- Outer skin of a robot's upper right door leaf. The leaf moves forward first when it opens. 3,000 a year.
- Datum: floor midway between the drive wheels; x right, y forward, z up.
- Surface: continues the body's oval. On the centre plane it lies at y 248 at z 600, y 223 at z 828 and y 186 at z 945.
- Belt below: top at z 595. Head above: from z 946.4. The left leaf mirrors this one about x = 0.
- Side shell's edge, seen from the side: y 98 at z 596, back to y 84 at z 814, then forward to y 134 at z 945, well rounded.
- A fixed dark insert must show when the leaf is shut: face at y 181, half width 60 at z 920, widening to 80 at z 945.
- Inner panel: held by four 2.9 mm screws from behind, at x 30 and 140, z 634 and 868, on seats 12 mm under the outer surface.
- Guests touch it; it is wiped daily.

This face is curved both ways, in view and wiped daily. I mould it in white ABS, 3 mm thick, with no paint to wear off.

The tool opens along y, the way the screws run, so the four bosses need no slides. They are 6.2 mm across at the seat, 12 mm under the surface, with cored holes. The leaf keeps 1.4 mm from the centre plane and about the same from belt and head, so it moves out without rubbing.

At the top inner corner a notch uncovers the insert. Before its corner is rounded, its floor reaches 70 mm from the centre where it meets the face and 61 at the back, so it widens toward the viewer and releases from the tool. A wall follows it inward and hides the cut edge. The gate sits on the bottom edge, just over the belt, where its mark is hard to see.

The model, in CadQuery:

```python
"""Upper right door."""

import math
import cadquery as cq

X = cq.Vector(1, 0, 0)
Y = cq.Vector(0, 1, 0)
HANDS = (1, -1)  # right, left
WALL = 3  # outer shells
DOOR_GAP = 1.4
BOSS_DRAFT = 0.5
UPPER_ROWS = [(252, 560, -256.7, 560, 229.4, 3.1, 3.7, 20), (244, 640, -253.5, 650, 229.3, 3.1, 3.7, 20), (236.5, 715, -248.5, 750, 229, 3.1, 3.7, 20),
              (229.5, 780, -240, 845, 228, 3.2, 3.7, 22), (223.5, 828, -221, 927, 223, 3.3, 3.8, 30), (217.5, 862, -188, 990, 215, 3.4, 3.9, 40),
              (212, 884, -157, 1033, 208.5, 3.4, 4, 48), (206.5, 900, -136, 1057, 204, 3.5, 4, 53), (199, 918, -124, 1069, 200, 3.6, 4, 55),
              (190, 937, -109, 1077, 196, 3.7, 4, 55), (178.5, 959, -83, 1081, 190.5, 3.8, 3.9, 55), (167.5, 977, -56, 1081, 185, 3.8, 3.8, 55),
              (162.5, 984, -41, 1079, 181.5, 3.8, 3.8, 55)]
DOOR_ROWS = 9  # the upper rows that the doors' inner panels reach
DOOR_Z = (596.5, 945)
FRONT_ZONE = [(121.5, 235), (82, 845, 120), (152, 956.5, 40), (-150, 1097.5), (-150, 1150), (350, 1150), (350, 235)]  # doors and head frame
SCOOP = [(213, 903, 74, 128), (178, 918, 61, 99)]  # the doors' notch under the brow, outside and inside: y, floor z, half width at the floor and at SCOOP_TOP
SCOOP_TOP = 962
LEAF_SEAT = 12
LEAF_SCREWS = [(x, z) for x in (30, 140) for z in (634, 868)]
SCREW = 2.9
PILOT = 2.3


def outline(workplane, points):
    """A closed wire through corners (u, v) or (u, v, radius)."""
    corners = []
    for before, here, after in zip([points[-1], *points], points, [*points[1:], points[0]]):
        p = cq.Vector(*here[:2])
        if len(here) < 3:
            corners.append([p])
            continue
        a, b = (cq.Vector(*before[:2]) - p).normalized(), (cq.Vector(*after[:2]) - p).normalized()
        half = a.getAngle(b) / 2
        run = here[2] / math.tan(half)
        corners.append([p + a * run, p + (a + b).normalized() * (here[2] * (1 / math.sin(half) - 1)), p + b * run])
    corners = [[(p.x, p.y) for p in corner] for corner in corners]
    path = workplane.moveTo(*corners[0][-1])
    for corner in corners[1:]:
        path = path.lineTo(*corner[0])
        if len(corner) == 3:
            path = path.threePointArc(*corner[1:])
    if len(corners[0]) == 3:
        path = path.lineTo(*corners[0][0]).threePointArc(*corners[0][1:])
    return path.close()


def rod(start, d, length, draft):
    """A cone along y that widens by its draft."""
    return cq.Solid.makeCone(d / 2, d / 2 + length * math.tan(math.radians(draft)), length, start, Y)


def reach(body, start):
    """How far it is along y from a point inside a body to its surface."""
    inside = cq.Edge.makeLine(start, start + Y * 400).intersect(body)
    return sum(edge.Length() for edge in inside.Edges())


def between(rows, v):
    """The row at v, on a smooth curve through all rows."""
    k = min(max(int(v), 0), len(rows) - 2)
    t, b, c = v - k, rows[k], rows[k + 1]
    a = rows[k - 1] if k else [2 * p - q for p, q in zip(b, c)]
    d = rows[k + 2] if k + 2 < len(rows) else [2 * q - p for p, q in zip(b, c)]
    return [q + t / 2 * (r - p + t * (2 * p - 5 * q + 4 * r - s + t * (3 * (q - r) + s - p))) for p, q, r, s in zip(a, b, c, d)]


def oval(row, angle):
    """A point of a section's right half, at an angle from straight ahead."""
    front, front_z, rear, rear_z, half, full_front, full_rear, widest = row
    s, c = math.sin(angle), math.cos(angle)
    n, length = (full_front, front - widest) if c > 0 else (full_rear, widest - rear)
    r = (abs(s) ** n + abs(c) ** n) ** (-1 / n)
    y = widest + length * r * c
    return cq.Vector(half * r * s, y, rear_z + (front_z - rear_z) * (y - rear) / (front - rear))


def lofted(rows, inset, steps=2, count=16):
    """The solid through the rows, its surface moved in by inset."""

    def flip(vectors, hand):
        return [cq.Vector(hand * p.x, p.y, p.z) for p in vectors]

    sections = []
    for v in (k / steps for k in range((len(rows) - 1) * steps + 1)):

        def at(angle, dv=0.0):
            return oval(between(rows, v + dv), angle)

        angles = [math.pi * k / count for k in range(count + 1)]
        points = [at(a) + (at(a + 0.01) - at(a - 0.01)).cross(at(a, 0.05) - at(a, -0.05)).normalized() * inset for a in angles]
        if v in (0, len(rows) - 1):
            up = X.cross(points[0] - points[-1]).normalized()
            points = [p - up * (p - points[0]).dot(up) for p in points]
        ways = [X * (points[1] - points[0]).Length, X * -(points[-1] - points[-2]).Length]
        sections.append(cq.Wire.assembleEdges([
            cq.Edge.makeSpline(flip(points, hand), tangents=flip(ways, hand), parameters=list(range(count + 1)), scale=False)
            for hand in HANDS
        ]))
    return cq.Solid.makeLoft(sections)


def scoop(by):
    """The notch at the top of the upper doors, or the room that its wall takes."""
    ends = [
        outline(
            cq.Workplane("XZ", origin=(0, y + by / 3, 0)),
            [(-low - by, z - by, 22 + by), (low + by, z - by, 22 + by), (high + by, SCOOP_TOP), (-high - by, SCOOP_TOP)],
        ).val()
        for y, z, low, high in SCOOP
    ]
    return cq.Solid.makeLoft(ends, True)


outside = cq.Workplane(obj=lofted(UPPER_ROWS, 0)).cut(cq.Workplane(obj=scoop(0)))
inner_body = lofted(UPPER_ROWS, WALL)

# Where the right door's inner panel meets the bosses of its skin
seat_body = lofted(UPPER_ROWS[:DOOR_ROWS], LEAF_SEAT)
seats = [cq.Vector(x, reach(seat_body, cq.Vector(x, 0, z)), z) for x, z in LEAF_SCREWS]

# Screw bosses that run from their seats to the wall
room = cq.Workplane(obj=inner_body).cut(cq.Workplane(obj=scoop(WALL)))
for p in seats:
    room = room.cut(cq.Workplane(obj=rod(p, 2.15 * SCREW, 70, BOSS_DRAFT)))

door = (
    outline(cq.Workplane("YZ", origin=(DOOR_GAP, 0, 0)), FRONT_ZONE)
    .offset2D(-DOOR_GAP, "intersection")
    .extrude(250 - DOOR_GAP)
    .intersect(cq.Workplane(origin=(0, 0, DOOR_Z[0])).box(300, 300, DOOR_Z[1] - DOOR_Z[0], centered=False))
    .intersect(outside)
    .cut(room)
)

# The bosses' holes, cored down to the wall
for p in seats:
    door = door.cut(cq.Workplane(obj=rod(p, PILOT + 0.1, reach(inner_body, p), -BOSS_DRAFT)))

result = door
```
